A wheeled training simulator needs a chassis floor, 100 a year, that also serves as 15 to 20 kg of ballast and takes 860 N of weight and 210 N m from its column. From a datum on the centre line (x right, y rear), castor stems M12 x 25 stand at (±148, −206) and (±234, 285); threaded parts on top are the column (M8, 76 mm square about (0, 245)), computer (M5, 280 x 110 about (0, −40)) and power supply (M4, 50 x 150 about (110, 146)), while screws from above hold a board (M3, 90 x 70 about (−118, 125)), lift feet (M6 at x ±36.5, y 91 and 119), an earth lug (M4 at (72, 275)) and walls, 400 x 560 mm outside (M4 at x ±188, y −194, −64, 136, 266, and x ±90, y −232, 304). A skirt moves past it, leaving x ±212 from y −256 to 192; behind that it leaves ±285 at first, ±263 at y 285 and ±245 at y 312.

The ballast settles much of this. A plate that matches the walls, 400 x 560 mm, weighs 17.6 kg in 10 mm steel, so I need no separate weights. Strength agrees: if only 200 mm of its width carries the column's 210 N m, the stress is 63 MPa; at 5 mm it would be 252 MPa, above the yield of S235.

The front castors fit inside the rectangle. The rear ones don't, so two ears reach out to x = 258, and they start behind y = 192, where the skirt leaves room.

The outline and larger holes are laser-cut from one flat sheet with no welding. Column, computer and supply have their own threads, so they get clearance holes and screws from below. Everything screwed from above gets a thread in the plate, which at 10 mm is deep enough even for M6, with a small chamfer on the underside. The castor holes are threaded too, and the 25 mm stems leave 15 mm above the plate for a nut.

The model, in build123d:

```python
"""Base plate. Two ears carry the rear castors out into the skirt's rear corners, on either side of the column."""

from build123d import *

SIDES = (-1, 1)  # left, right
CLEAR = {3: 3.4, 4: 4.5, 5: 5.5, 6: 6.6, 8: 9}
EDGE_BREAK = 0.3
UP = (0, 0, 1)
ON = (Align.CENTER, Align.CENTER, Align.MIN)
FRONT_CASTOR, REAR_CASTOR, CASTOR_SEAT = (148, -206), (234, 285), 24  # the rear pair is braked
CASTORS = [(s * x, y) for x, y in (FRONT_CASTOR, REAR_CASTOR) for s in SIDES]
BASE_T, BASE_X, BASE_Y = 10, 200, (-244, 316)
BASE_MID = sum(BASE_Y) / 2
PLINTH_SCREW_IN = 12
PLINTH_SIDE_SCREWS, PLINTH_END_SCREWS = (-230, -100, 100, 230), (-90, 90)
COMPUTER_Y = -40
COMPUTER_FEET = (280, 110)
SUPPLY_AT = (110, 146)
SUPPLY_FEET = (150, 50)
BOARD_HOLES = (90, 70)
LIFT_BOARD_AT = (-118, 125)
EARTH_AT = (72, 275)
POLE_Y = 245
COLUMN_PORTS = 76
ACTUATOR_Y = 105
ACTUATOR_FORK = 21
FOOT_SCREWS = [(26, -14), (26, 14)]


def grid(width, depth, at=(0, 0)):
    return [(at[0] + i * width / 2, at[1] + j * depth / 2) for i in SIDES for j in SIDES]


def level(points, z):
    return [(x, y, z) for x, y in points]


def to_left(corners):
    """The same corners on the left."""
    return [(-x, *rest) for x, *rest in corners]


def aim(at, way):
    """The place whose z axis points along way."""
    return Location(Plane(tuple(at), z_dir=way))


def holes(points, way, d, depth, mouth=0.0):
    """Holes from these points along way; mouth is the diameter of a 90 degree chamfer or countersink."""
    with Locations(*[aim(p, way) for p in points]):
        Cylinder(d / 2, depth, align=ON, mode=Mode.SUBTRACT)
        if mouth:
            Cone(mouth / 2, d / 2, (mouth - d) / 2, align=ON, mode=Mode.SUBTRACT)


def outline(corners):
    """A sketch through corners (x, y) or (x, y, radius)."""
    with BuildSketch() as sketch:
        Polygon(*[c[:2] for c in corners], align=None)
        for x, y, radius in (c for c in corners if len(c) > 2):
            fillet(sketch.vertices().sort_by_distance((x, y, 0))[0], radius)
    return sketch.sketch


def side_screws():
    return [(s * (BASE_X - PLINTH_SCREW_IN), BASE_MID + y) for s in SIDES for y in PLINTH_SIDE_SCREWS]


def end_screws():
    return [(x, y) for y in (BASE_Y[0] + PLINTH_SCREW_IN, BASE_Y[1] - PLINTH_SCREW_IN) for x in PLINTH_END_SCREWS]


def foot_screws():
    return [(s * (ACTUATOR_FORK / 2 + x), ACTUATOR_Y + y) for s in SIDES for x, y in FOOT_SCREWS]


COLUMN_SCREWS = grid(COLUMN_PORTS, COLUMN_PORTS, (0, POLE_Y))
COMPUTER_SCREWS = grid(*COMPUTER_FEET, (0, COMPUTER_Y))
SUPPLY_SCREWS = grid(*SUPPLY_FEET[::-1], SUPPLY_AT)
LIFT_BOARD_SCREWS = grid(*BOARD_HOLES, LIFT_BOARD_AT)

(x, y), seat = REAR_CASTOR, CASTOR_SEAT
half = [(BASE_X, BASE_Y[0], 4), (BASE_X, y - 2 * seat, 10), (x + seat, y - seat, 20), (x + seat, y + seat, 24), (BASE_X, BASE_Y[1], 40)]
with BuildPart() as base:
    extrude(outline(half + to_left(half)[::-1]), BASE_T, UP)
    for points, d in ((COLUMN_SCREWS, CLEAR[8]), (COMPUTER_SCREWS, CLEAR[5]), (SUPPLY_SCREWS, CLEAR[4])):  # screws from below
        holes(level(points, 0), UP, d, BASE_T)
    for points, d in ((CASTORS, 12), (foot_screws(), 6), (side_screws() + end_screws() + [EARTH_AT], 4), (LIFT_BOARD_SCREWS, 3)):  # tapped, and countersunk on the open underside
        holes(level(points, 0), UP, d, BASE_T, d + 2 * EDGE_BREAK)

result = base.part
```
